Four lamps light the way for a cave robot, and each needs a clear, watertight window that can be changed when scratched. That is 20 windows a year.

The window drops into a square recess in the lamp's bezel: 41.4 mm a side, 5.2 mm corner radius, 3 mm deep, and its face should not stand out of the bezel. Taking the recess's centre as datum, the light comes through a 30 mm round opening. Around that lies a 1.5 mm O-ring of 35 mm inside diameter, in a groove that reaches 38.5 mm. Four M2.5 threads stand at ±16.5 mm in both directions.

Expect 1 m of water, mud, wiping with gritty cloths and knocks against rock. The lamp gives off 5 W.

Knocks against rock rule out glass and make acrylic a poor risk, so this is clear polycarbonate. It scratches more easily, but a scratched pane comes off with four screws. Flat sheet needs no tool: the outline and four holes are cut from 3 mm stock, which brings the face flush with the bezel.

The pane is 41 mm square with 5 mm corners, 0.2 mm clear of the recess on each side. Its holes are 2.9 mm for the M2.5 screws. They lie outside the O-ring, with about 2.1 mm of material between hole and corner, so the screws need no seals of their own.

Water at 1 m presses with 0.01 MPa. Over the ring's 18 mm radius that bends the pane with 1.24 x 0.01 x 18² / 3² = 0.45 MPa, which is negligible. Flushness and knocks set the thickness, not depth.

The part in CadQuery (millimetres):

```python
"""Lamp window."""

import cadquery as cq

CLEAR = {2.5: 2.9, 3: 3.4, 4: 4.5}
WINDOW = 41
WINDOW_T = 3
WINDOW_R = 5
LAMP_SCREW_PITCH = 33

result = (
    cq.Workplane("XY")
    .box(WINDOW, WINDOW, WINDOW_T, centered=(True, True, False))
    .edges("|Z")
    .fillet(WINDOW_R)
    .faces(">Z")
    .workplane(origin=(0, 0, WINDOW_T))
    .rarray(LAMP_SCREW_PITCH, LAMP_SCREW_PITCH, 2, 2)
    .hole(CLEAR[2.5])
)
```
